This frame of a hobby servo locates motor, sensor and gears. Sizes in mm; x runs from the case's centre, z from its base.

- Covers meet it at z 6 and 27.8, outline 41 x 20. Four 2 mm screws pass at x ±18.1, y ±7.6.
- Motor, 17 x 20, hangs from z 22.9 at x -9.5: front boss 5 x 1, two M1.6 x 4 screws at y ±5, pinion 4.1 across up to z 26.5.
- Potentiometer, 13 x 4.5, hangs from z 22.9 at x 10.5: front bush 5 x 1.2, peg 1.4 x 0.8 at x 15.5, one 2 x 5 thread-forming screw beside it whose 5.5 mm head holds its rim; its 3 mm shaft passes up.
- Gear pins, 1.5 across: x -0.5 from z 22.9, and x -9.5 from z 28.4.
- A wheel of 7.5 radius turns about the first pin at z 25.1 to 26, meshing with the motor pinion.
- A hollow gear on the second pin rests at z 30.8; its hollow is 7.3 across.
- Bearing, bore 6, at x 10.5, z 26.8 to 29.8, loaded with 80 N.
- Board, 30.6 x 16.6, rests against it at z 2.9; a grommet 6.2 wide, squeezed into the bottom cover's notch of 5.8, is shut in at x 20.5, z 4.9 by a tongue that enters this notch.

We need 100,000 a year.

One deck should locate every axis, so a single moulding in glass-filled nylon carries them all. Everything opens up or down, and the mould needs no slides.

The deck is 1.7 mm thick, which leaves the motor screws 2.3 mm of thread. A dome 6.4 mm across covers the motor pinion and carries the second pin inside the hollow gear. It is cut back for the wheel, open to the top so that the mould can draw; this leaves about 0.5 mm of wall beside that pin.

The first pin sits 2.1 mm deep and both are 0.015 mm tight. The first pin's seat is held to the motor's pilot in a zone of 0.09 mm, because these two set the centres of the motor's mesh.

The bearing stands on a hollow boss of 5.96 mm with four light ribs, so it comes off by hand. At 80 N x 3.7 mm the boss sees about 10 MPa at its foot. Around the motor the walls are 1.2 mm, which just leaves room for its 17 mm.

The model, in FreeCAD:

```python
"""Middle case."""

from math import cos, pi, radians, sin, tan

import FreeCAD as App
import Part
from FreeCAD import Vector

LENGTH = 41
WIDTH = 20
CORNER_R = 1.4
DRAFT = 0.6
LOW_SEAM_Z = 6
TOP_SEAM_Z = 27.8
COVER_WALL = 1.1
CASE_WALL = 1.2
LIP_WALL, LIP_H, SKIRT_WALL, SKIRT_H = 0.8, 0.6, 0.7, 0.6
DECK_Z, DECK_T = 24.6, 1.7
UNDER_DECK_Z = DECK_Z - DECK_T
SCREW_X, SCREW_Y, COLUMN_R, CASE_COLUMN_R = 18.1, 7.6, 1.85, 2.1
ROOT_R, ROOM_CORNER_R = 0.3, 0.4
PILOT_PLAY = 0.12
MOTOR_PLAY = 0.06
CLEARANCE = 0.2
LIP_PLAY = 0.06
END_FLOAT = 0.2
TIP_ROOM = 0.2
LEAD_IN, RELIEF = 0.3, 0.15
MESH_1 = (0.3, 11, 49, 20, 0.35, 0)
MESH_2 = (0.3, 10, 50, 25, 0.3, 0.1)
MESH_4 = (0.55, 10, 30, 25, 0.25, 0.05)


def centres(mesh):
    return mesh[0] * (mesh[1] + mesh[2]) / 2


def wheel_tip_r(mesh):
    return mesh[0] * (mesh[2] / 2 + 1 - mesh[4])


OUTPUT_X = 10.5
LONG_PIN_X = OUTPUT_X - centres(MESH_4)
SHORT_PIN_X = LONG_PIN_X - centres(MESH_2)
MOTOR_X = LONG_PIN_X - centres(MESH_1)
PIN_D = 1.5
LONG_PIN_L = 15.5
SHORT_PIN_L = 10
PIN_TOP_Z = UNDER_DECK_Z + LONG_PIN_L
PIN_SEAT_D = PIN_D - 0.015
PIN_LEAD_IN = 0.2
PIN_BOSS_D = 3.6
PIN_FOOT_T = 0.8
THRUST_Z = 25
DOME_BOSS_Z = 30.8
DOME_D, DOME_Z, DOME_ROOM_D, DOME_ROOM_Z = 6.4, 27.9, 4.6, 26.8
BEARING_BORE = 6
BEARING_W = 3
LOWER_BEARING_Z = 26.8
CRUSH_R, CRUSH_NOSE = 0.3, 0.5
INNER_RIBS, INNER_PLAY, INNER_GRIP = 4, 0.04, 0.02
OUTPUT_BOSS_D, OUTPUT_BOSS_BORE = 6.8, 3.6
DECK_RIB_W, DECK_RIB_H = 1, 1
MOTOR_D, MOTOR_L = 17, 20
MOTOR_BOSS_D, MOTOR_BOSS_H = 5, 1
MOTOR_SCREW_PITCH = 10
POT_D = 13
POT_H = 4.5
POT_BUSH_D, POT_BUSH_H = 5, 1.2
POT_PEG_D, POT_PEG_H, POT_PEG_X = 1.4, 0.8, 5
CRADLE_D, CRADLE_H = 15.1, 2
POT_BOSS_D, POT_SCREW_R, POT_SCREW_ANGLE = 4.2, 8.4, 145
POT_BOSS_H = POT_H - 0.2  # short, so that the screw's head bears on the potentiometer
POT_SCREW_AT = (OUTPUT_X + POT_SCREW_R * cos(radians(POT_SCREW_ANGLE)), POT_SCREW_R * sin(radians(POT_SCREW_ANGLE)))
CASE_SCREW = (2, 32, 3.2, 1.3)
POT_SCREW = (2, 5, 5.5, 1.5)
MOTOR_SCREW = (1.6, 4, 3.2, 1.3)
PILOT, TIP_GAP = 0.85, 0.6  # the pilot in glass-filled plastic, as a share of the thread
BOARD_W = 16.6
BOARD_TOP_Z = UNDER_DECK_Z - MOTOR_L
LEDGE_REACH = 1
LEDGE_PITCH = 22
POST_W = 0.8
LEAD_Z = 3.4
NOTCH_W = 5.8
NOTCH_H = 3
CORNERS = [(sx * SCREW_X, sy * SCREW_Y) for sx in (-1, 1) for sy in (-1, 1)]
MOTOR_SCREWS = [(MOTOR_X, side * MOTOR_SCREW_PITCH / 2) for side in (-1, 1)]
UP = Vector(0, 0, 1)


def polar(r, angle):
    return r * cos(angle), r * sin(angle)


def lean(height):
    """What the draft takes from one side over a height."""
    return height * tan(radians(DRAFT))


def polygon(points):
    return Part.Face(Part.makePolygon(points + points[:1]))


def turned(points, at=(0, 0)):
    """Revolves a half section of (radius, z) about the upright through a point."""
    section = polygon([Vector(at[0] + r, at[1], z) for r, z in points])
    return section.revolve(Vector(at[0], at[1], 0), UP, 360)


def socket(d, mouth_z, floor_z, at=(0, 0), lead=LEAD_IN):
    """A round hole with a lead-in at its mouth."""
    way = 1 if floor_z > mouth_z else -1
    return turned([(0, mouth_z), (d / 2 + lead, mouth_z), (d / 2, mouth_z + way * lead), (d / 2, floor_z), (0, floor_z)], at)


def rib(foot_z, nose_z, at):
    """A round upright rib, tapered toward the side from which its mate comes."""
    taper_z = nose_z + (CRUSH_NOSE if foot_z > nose_z else -CRUSH_NOSE)
    return turned([(0, foot_z), (CRUSH_R, foot_z), (CRUSH_R, taper_z), (CRUSH_R / 3, nose_z), (0, nose_z)], at)


def crush_ribs(count, pitch_r, foot_z, nose_z, at):
    """A ring of ribs along a bearing seat."""
    ribs = []
    for k in range(count):
        x, y = polar(pitch_r, 2 * pi * (k + 0.5) / count)
        ribs.append(rib(foot_z, nose_z, (at[0] + x, at[1] + y)))
    return ribs


def inner_ribs(foot_z, nose_z, at=(0, 0)):
    """The ribs that steady an inner ring."""
    return crush_ribs(INNER_RIBS, (BEARING_BORE + INNER_GRIP) / 2 - CRUSH_R, foot_z, nose_z, at)


def outline(quarter, z):
    """A wire with rounded square corners, from the (x, y, radius) of those in its first quarter."""
    corners = []
    for sx, sy in ((1, 1), (-1, 1), (-1, -1), (1, -1)):
        for x, y, r in (quarter if sx == sy else quarter[::-1]):
            corners.append((Vector(sx * x, sy * y, z), r))
    arcs = []
    for i, (p, r) in enumerate(corners):
        back = (corners[i - 1][0] - p).normalize()
        ahead = (corners[(i + 1) % len(corners)][0] - p).normalize()
        middle = p + (back + ahead) * (r * (1 - cos(pi / 4)))
        arcs.append((p + back * r, middle, p + ahead * r))
    edges = []
    for i, (start, middle, end) in enumerate(arcs):
        edges.append(Part.Arc(start, middle, end).toShape())
        edges.append(Part.LineSegment(end, arcs[(i + 1) % len(arcs)][0]).toShape())
    return Part.Wire(edges)


def case_outline(z, inset=0):
    return outline([(LENGTH / 2 - inset, WIDTH / 2 - inset, max(CORNER_R - inset, 0.5))], z)


def room_outline(z, inset, column_r, corner_r=ROOM_CORNER_R):
    """The inside of a shell, with the four screw columns standing in its corners."""
    x, y = SCREW_X - column_r, SCREW_Y - column_r
    return outline([(LENGTH / 2 - inset, y, corner_r), (x, y, column_r), (x, WIDTH / 2 - inset, corner_r)], z)


def edges_at(shape, z):
    return [e for e in shape.Edges if abs(e.CenterOfMass.z - z) < 0.001]


def room(mouth_z, end_z, inset, column_r):
    """The drafted hollow of a shell, rounded at its closed end."""
    narrower = lean(abs(end_z - mouth_z))
    hollow = Part.makeLoft([room_outline(mouth_z, inset, column_r), room_outline(end_z, inset + narrower, column_r + narrower)], True, True)
    return hollow.makeFillet(ROOT_R, edges_at(hollow, end_z))


def first_gear_room():
    r, height = wheel_tip_r(MESH_1) + RELIEF, DOME_BOSS_Z - DECK_Z
    return Part.makeCone(r, r + lean(height), height, Vector(LONG_PIN_X, 0, DECK_Z))


lip_inset, lip_r = COVER_WALL + LIP_PLAY, COLUMN_R + LIP_PLAY
spigot_r, spigot_z = (BEARING_BORE - INNER_PLAY) / 2, LOWER_BEARING_Z + BEARING_W - RELIEF
case = Part.makeLoft([case_outline(LOW_SEAM_Z), case_outline(TOP_SEAM_Z, lean(TOP_SEAM_Z - LOW_SEAM_Z))], True, True)

# Lip for the top cover, gear deck, motor room, rebate for the bottom cover, and the tongue that shuts the grommet in
lip = Part.Face(room_outline(TOP_SEAM_Z, lip_inset, lip_r)).extrude(UP * LIP_H)
lip = lip.makeChamfer(RELIEF, edges_at(lip, TOP_SEAM_Z + LIP_H))
case = case.fuse(lip)
case = case.cut(room(TOP_SEAM_Z + LIP_H, DECK_Z, lip_inset + LIP_WALL, lip_r + LIP_WALL))
case = case.cut(room(LOW_SEAM_Z, UNDER_DECK_Z, CASE_WALL, CASE_COLUMN_R))
case = case.cut(Part.Face(case_outline(LOW_SEAM_Z, SKIRT_WALL)).extrude(UP * SKIRT_H))
inner_x, tongue_z = LENGTH / 2 - CASE_WALL, LEAD_Z + NOTCH_H / 2
tongue_w = NOTCH_W - 2 * LIP_PLAY
tongue = polygon([Vector(x, -tongue_w / 2, z) for x, z in (
    (inner_x, tongue_z), (LENGTH / 2, tongue_z), (LENGTH / 2, LOW_SEAM_Z), (LENGTH / 2 - SKIRT_WALL / 2, LOW_SEAM_Z + SKIRT_H),
    (inner_x, LOW_SEAM_Z + SKIRT_H))])
case = case.fuse(tongue.extrude(Vector(0, tongue_w, 0)))
waist_r, waist_z = (CASE_SCREW[0] + CLEARANCE) / 2, (LOW_SEAM_Z + TOP_SEAM_Z) / 2
mouth_r = waist_r + lean(waist_z - LOW_SEAM_Z)
for corner in CORNERS:
    case = case.cut(turned([(0, LOW_SEAM_Z), (mouth_r, LOW_SEAM_Z), (waist_r, waist_z), (mouth_r, TOP_SEAM_Z), (0, TOP_SEAM_Z)], corner))

# Ribbed hollow boss for the lower bearing
case = case.fuse(turned([(0, DECK_Z), (OUTPUT_BOSS_D / 2 + RELIEF, DECK_Z), (OUTPUT_BOSS_D / 2, LOWER_BEARING_Z), (spigot_r, LOWER_BEARING_Z),
                         (spigot_r, spigot_z - LEAD_IN), (spigot_r - LEAD_IN, spigot_z), (0, spigot_z)], (OUTPUT_X, 0)))
for crush_rib in inner_ribs(LOWER_BEARING_Z, spigot_z - LEAD_IN, (OUTPUT_X, 0)):
    case = case.fuse(crush_rib)
deck_rib = Part.makeBox(WIDTH / 2 - lip_inset - LIP_WALL / 2, DECK_RIB_W, DECK_RIB_H, Vector(OUTPUT_X, -DECK_RIB_W / 2, DECK_Z))
for angle in (-90, 0, 90):
    case = case.fuse(deck_rib.rotated(Vector(OUTPUT_X, 0, 0), UP, angle))
case = case.cut(turned([(0, UNDER_DECK_Z), (OUTPUT_BOSS_BORE / 2 + lean(spigot_z - UNDER_DECK_Z), UNDER_DECK_Z),
                        (OUTPUT_BOSS_BORE / 2, spigot_z), (0, spigot_z)], (OUTPUT_X, 0)))

# Dome over the motor pinion, which carries the short pin. It and the bearing's boss are cut back for the first gear
case = case.fuse(turned([(0, DECK_Z), (DOME_D / 2, DECK_Z), (DOME_D / 2 - lean(DOME_Z - DECK_Z), DOME_Z), (PIN_BOSS_D / 2, DOME_Z),
                         (PIN_BOSS_D / 2, DOME_BOSS_Z), (0, DOME_BOSS_Z)], (SHORT_PIN_X, 0)))
case = case.cut(first_gear_room())
case = case.cut(socket(MOTOR_BOSS_D + MOTOR_PLAY, UNDER_DECK_Z, UNDER_DECK_Z + MOTOR_BOSS_H + END_FLOAT, (MOTOR_X, 0)))
case = case.cut(Part.makeCylinder(DOME_ROOM_D / 2, DOME_ROOM_Z - UNDER_DECK_Z, Vector(MOTOR_X, 0, UNDER_DECK_Z)))
for x, y in MOTOR_SCREWS:
    case = case.cut(Part.makeCylinder((MOTOR_SCREW[0] + CLEARANCE) / 2, DECK_T, Vector(x, y, UNDER_DECK_Z)))
case = case.cut(socket(PIN_SEAT_D, DOME_BOSS_Z, PIN_TOP_Z - SHORT_PIN_L, (SHORT_PIN_X, 0), PIN_LEAD_IN))

# The long pin goes through its thrust boss and the whole deck, and stands on a foot beside the motor
case = case.fuse(Part.makeCylinder(PIN_BOSS_D / 2, THRUST_Z - DECK_Z, Vector(LONG_PIN_X, 0, DECK_Z)))
foot = Part.makeCylinder(PIN_BOSS_D / 2, PIN_FOOT_T, Vector(LONG_PIN_X, 0, UNDER_DECK_Z - PIN_FOOT_T))
foot = foot.cut(Part.makeCylinder(MOTOR_D / 2 + TIP_ROOM, MOTOR_L, Vector(MOTOR_X, 0, UNDER_DECK_Z - MOTOR_L / 2)))
case = case.fuse(foot)
case = case.cut(socket(PIN_SEAT_D, THRUST_Z, UNDER_DECK_Z, (LONG_PIN_X, 0), PIN_LEAD_IN))

# Cradle, screw boss, pilot and peg hole of the potentiometer
case = case.fuse(Part.makeCylinder(CRADLE_D / 2, CRADLE_H, Vector(OUTPUT_X, 0, UNDER_DECK_Z - CRADLE_H)))
boss_z, pocket_r = UNDER_DECK_Z - POT_BOSS_H, (POT_D + CLEARANCE + PILOT_PLAY) / 2
case = case.fuse(turned([(0, boss_z), (POT_BOSS_D / 2, boss_z), (POT_BOSS_D / 2 + lean(POT_BOSS_H), UNDER_DECK_Z), (0, UNDER_DECK_Z)], POT_SCREW_AT))
case = case.cut(turned([(0, boss_z), (pocket_r + lean(POT_BOSS_H), boss_z), (pocket_r, UNDER_DECK_Z), (0, UNDER_DECK_Z)], (OUTPUT_X, 0)))
case = case.cut(socket(POT_BUSH_D + PILOT_PLAY, UNDER_DECK_Z, UNDER_DECK_Z + POT_BUSH_H + END_FLOAT, (OUTPUT_X, 0)))
case = case.cut(socket(POT_PEG_D + CLEARANCE, UNDER_DECK_Z, UNDER_DECK_Z + POT_PEG_H + END_FLOAT, (OUTPUT_X + POT_PEG_X, 0)))
case = case.cut(socket(PILOT * POT_SCREW[0], boss_z, UNDER_DECK_Z - POT_H + POT_SCREW[1] + TIP_GAP, POT_SCREW_AT))

# Two posts on the board's free end, each tied to its wall above the bottom cover's lip
post_x, post_h = LEDGE_PITCH / 2, UNDER_DECK_Z - BOARD_TOP_Z
tie_z, tie_y = LOW_SEAM_Z + SKIRT_H + END_FLOAT, BOARD_W / 2 + LEDGE_REACH * 3 / 4
front = polygon([Vector(post_x + x, 0, z) for x, z in (
    (-POST_W / 2, BOARD_TOP_Z), (POST_W / 2, BOARD_TOP_Z),
    (POST_W / 2 + lean(post_h), UNDER_DECK_Z), (-POST_W / 2 - lean(post_h), UNDER_DECK_Z))])
profile = polygon([Vector(post_x - POST_W, y, z) for y, z in (
    (BOARD_W / 2 - LEDGE_REACH, BOARD_TOP_Z), (BOARD_W / 2, BOARD_TOP_Z), (BOARD_W / 2 + lean(tie_z - BOARD_TOP_Z), tie_z),
    (tie_y, tie_z), (tie_y + lean(UNDER_DECK_Z - tie_z), UNDER_DECK_Z), (BOARD_W / 2 - LEDGE_REACH - lean(post_h), UNDER_DECK_Z))])
post = front.extrude(Vector(0, WIDTH / 2, 0)).common(profile.extrude(Vector(2 * POST_W, 0, 0)))
case = case.fuse(post)
case = case.fuse(post.mirror(Vector(0, 0, 0), Vector(0, 1, 0)))

result = case.removeSplitter()
Part.show(result)
```
